A harvesting cart's battery lies under the deck on which the crate stands. The deck opening needs a hatch that also carries the crate: 30 a year.

Datum is the opening's centre. The opening is 290 mm wide and 505 long, with notches out to ±156 mm at -112 and 188 mm. The deck is 2 mm sheet and can take threads anywhere outside the opening. A 1.5 mm rubber gasket lies on it. The bay's walls are at ±172 mm, and at the rear another sheet begins at 259 mm.

The crate is 300 wide and 400 long over its rim and 288 x 388 at its base, its centre 55 mm to the rear, and its place must bear 20 kg. Two rubber stops with M6 studs hold its front, at ±100 mm, 150 mm ahead of the datum. Below, 35 mm are free. Wet crates drip, and the hatch comes off only to change the battery.

A flat plate is enough. Taken as a strip across the 290 mm opening with 200 N spread over it, 2 mm 5052 sees about 27 MPa and sinks 3 to 4 mm, with 35 free below. In truth the sides of the crate's base stand almost over the opening's edges, so it will sink less.

The plate measures 324 x 528 mm. It laps the opening by 17 mm at the front and sides, which gives the gasket a proper width, and still covers the notches by 6 mm. At the rear it ends 1 mm before the next sheet, which leaves a lap of only 6 mm there.

Six M4 screws, three along each side at ±154 mm, press the gasket, but only near themselves. The front and rear edges run 308 mm without a screw, and there the plate and gasket alone wouldn't seal: a push of only 0.1 N per mm from the gasket would bow a 50 mm strip of its edge by 5 mm. The rear lap has no room for screws, so I bed the hatch on the gasket in a 3 mm bead of non-setting butyl sealant all round, outside the notches. It sticks to both and fills what the sheet can't press shut. With the screws out, a flat blade under the front edge frees the hatch, and the bead is renewed at each change of battery.

The screws' heads begin 150 mm from the middle and the crate's base ends at 144, so they don't lift a crate that stands in the middle. The walls leave it 22 mm to each side, though: more than 6 mm off, it stands with one edge on heads 2.2 mm high. That tilts it by under half a degree and does no harm. Two 6.6 mm holes take the stops. I leave the edges unfolded: water runs off and the crate slides in without a step. It is laser cut and powder coated.

CAD program (build123d, mm):

```python
"""Battery hatch. Its underside is z = 0 and its front is toward -y. The opening's centre, the brief's datum, lies at y = -37.5."""

from build123d import *

SHEET = 2
COVER_HOLE = 5
BAY_Y = 248
BAY_FLANGE = 26
HATCH_X, HATCH_Y, HATCH_LAP, HATCH_SCREWS = 145, (-290, 215), 17, [(x, y) for x in (-154, 154) for y in (-270, -35, 200)]  # the battery comes out this way
CRATE_STOPS = [(-100, -187), (100, -187)]
CUT = Mode.SUBTRACT
CLEAR = {2: 2.4, 2.2: 2.5, 2.5: 2.9, 2.9: 3.3, 3: 3.4, 4: 4.5, 5: 5.5, 6: 6.6, 8: 9, 10: 11}


def disc(d, z0, z1, at=((0, 0),), mode=Mode.ADD):
    with Locations(*[(x, y, (z0 + z1) / 2) for x, y in at]):
        Cylinder(d / 2, abs(z1 - z0), mode=mode)


def outline(points):
    """A face from corners (u, v) or (u, v, radius)."""
    with BuildSketch() as sketch:
        with BuildLine():
            Polyline(*[p[:2] for p in points], close=True)
        make_face()
        for p in points:
            if len(p) > 2 and p[2]:
                fillet(sketch.vertices().sort_by_distance((p[0], p[1], 0))[0], p[2])
    face = sketch.face()
    return face if face.normal_at().Z > 0 else -face


def oblong(x0, x1, y0, y1, r=0):
    return outline([(x0, y0, r), (x1, y0, r), (x1, y1, r), (x0, y1, r)])


def slab(face, z0, z1, mode=Mode.ADD, plane=Plane.XY):
    extrude(plane.offset(z0) * face, z1 - z0, dir=plane.z_dir, mode=mode)


def plate(face, t, *drilled):
    """A flat piece on z = 0, with (diameter, places) for its holes."""
    with BuildPart() as part:
        slab(face, 0, t)
        for d, points in drilled:
            disc(d, 0, t, points, CUT)
    return part.part


def hatch_blank(t):
    return plate(oblong(-HATCH_X - HATCH_LAP, HATCH_X + HATCH_LAP, HATCH_Y[0] - HATCH_LAP, BAY_Y - BAY_FLANGE - 1, 6), t, (COVER_HOLE, HATCH_SCREWS))


with BuildPart() as hatch:
    add(hatch_blank(SHEET))  # bedded on its gasket in a 3 mm bead of butyl sealant, all round and outside the notches
    disc(CLEAR[6], 0, SHEET, CRATE_STOPS, CUT)

result = hatch.part
```
